Liquid and at least 1.5 l/s of vapour, drawn by 250 Pa of suction, pass through this part from a spin coater's lift-out bowl to its waste line; it meets resist, PGMEA and isopropanol, and 150 are made a year. The datum is the underside of a 1 mm steel well floor with a 28 mm hole, to which the part's axis is square: from above enters a 19 mm spout, up to 0.9 mm off axis, with its tip at -4.9 mm and a rubber V-ring whose back is at +7.1 mm, whose fitted height is 4.5 mm and whose lip needs a flat seat at 24 to 25 mm diameter. Towards the rear leaves a 22 mm sleeve, sloping 12° down from square, its axis crossing the part's at -15 mm and its end 10 mm from that crossing, while a motor plate passes 18 mm from the axis.

The spout must drop in freely and still seal. I turn the part from stainless 304, with the seal's seat and the mouth in one chucking.

- **Seat:** 7.1 - 4.5 puts it at +2.6 mm, which is 1.6 mm above the well's floor, so shallow spills run past. It is flat from 21.5 to 27.9 mm diameter, and the lip stays on it with the spout 0.9 mm off.
- **Mouth:** 21.5 mm leaves 1.25 mm round the spout. It reaches 6 mm below the datum, past the spout's tip, then narrows at 45° to a 16 mm bore.
- **Outlet:** 15 mm bore, 177 mm². At 250 Pa it passes about 0.65 × 177 mm² × 20.4 m/s = 2.3 l/s. Its lower edge cuts just below the cup's floor, so no lip holds liquid back.
- **Body:** 30 mm across is just enough to surround the sleeve's end: at the flanks of its 22.1 mm seat the outside lies at √(15² - 11.05²) = 10.1 mm, against 10. It reaches 32 mm below the datum because that seat reaches 29.5 mm down.

The model, in CadQuery:

```python
"""Waste socket. Takes the bowl's spout. Its neck stands over the well's floor, and is the V-ring's seat. Origin: its shoulder, under the well."""

import cadquery as cq

EDGE = 0.5  # chamfer on turned edges
WELD_PLAY = 0.1
OUTLET_TILT = 12
SPOUT_BORE = 15
SOCKET_D, SOCKET_H, SOCKET_BORE, SOCKET_DEPTH, SOCKET_HOLE = 30, 32, 16, 22, 28
SOCKET_NECK_H, SOCKET_MOUTH_D, SOCKET_MOUTH_DEPTH = 2.6, 21.5, 6
OUTLET_DROP = 15
OUTLET_SEAT = 10
SLEEVE_D = 22
OUTLET = cq.Plane(cq.Location((0, 0, -OUTLET_DROP), (1, 0, 0), -90 - OUTLET_TILT))  # in its socket, looking down the pipe


r, neck, mouth, bore = (d / 2 for d in (SOCKET_D, SOCKET_HOLE - WELD_PLAY, SOCKET_MOUTH_D, SOCKET_BORE))
socket = (
    cq.Workplane("XZ")
    .polyline([(0, -SOCKET_H), (r - EDGE, -SOCKET_H), (r, EDGE - SOCKET_H), (r, 0), (neck, 0), (neck, SOCKET_NECK_H),
               (mouth, SOCKET_NECK_H), (mouth, -SOCKET_MOUTH_DEPTH), (bore, bore - mouth - SOCKET_MOUTH_DEPTH),
               (bore, -SOCKET_DEPTH), (0, -SOCKET_DEPTH)])
    .close()
    .revolve(360, (0, 0, 0), (0, 1, 0))
)
sleeve_seat = (
    cq.Workplane(OUTLET)
    .workplane(offset=OUTLET_SEAT)
    .circle((SLEEVE_D + WELD_PLAY) / 2)
    .extrude(SOCKET_D - OUTLET_SEAT)
)
spout_bore = cq.Workplane(OUTLET).circle(SPOUT_BORE / 2).extrude(SOCKET_D)

result = socket.cut(sleeve_seat).cut(spout_bore)
```
